- Closes the open top of a fork tube on a child's scooter against rain and sand.
- The tube: 15 mm bore, with a flat flange 26 mm across at its top. Datum: that flange's upper face.
- Inside, a rod's head, 14 mm across, rises to 4.5 mm below the datum at full stroke and must not touch the part.
- Pushed in by thumb at assembly; it must stay in over bumps, yet come out for service.
- Sun, frost and children's fingers.
- 200,000 a year, two per scooter.

A soft plug can seal and hold by its own squeeze, with no thread or glue. TPE does this and is moulded in one shot.

A ring round the plug is 15.5 mm across, so the 15 mm bore squeezes it by 0.25 mm a side. Its lower edge tapers to 14.4 mm, which lets a thumb start it.

The plug reaches 3.5 mm into the tube and leaves 1 mm above the rod's head at full stroke. A lip 23 mm across and 1 mm thick lies on the flange, stops the plug and covers the joint. It stays inside the flange's edge, where fingers are less likely to catch it.

The middle is hollowed from above, leaving a 1.5 mm floor. This keeps the walls even for moulding and lets the ring give as it goes in. The mould parts under the lip.

CAD program (CadQuery, mm):

```python
"""Guide plug."""

import cadquery as cq

GUIDE_BORE = 15
GUIDE_FLANGE = 26

r, flange = GUIDE_BORE / 2, GUIDE_FLANGE / 2 - 1.5
barb = [(r - 0.3, -3.5), (r + 0.25, -2.3), (r + 0.25, -1), (r, 0)]  # a soft ring that is squeezed into the guide

result = (
    cq.Workplane("XZ")
    .polyline([(0, -3.5), *barb, (flange, 0), (flange - 0.05, 1), (r - 1.5, 1), (r - 1.7, -2), (0, -2)])
    .close()
    .revolve(360, (0, 0, 0), (0, 1, 0))
    .edges(cq.selectors.RadiusNthSelector(0))
    .fillet(0.5)
    .faces(">Z")
    .edges()
    .fillet(0.5)
)
```
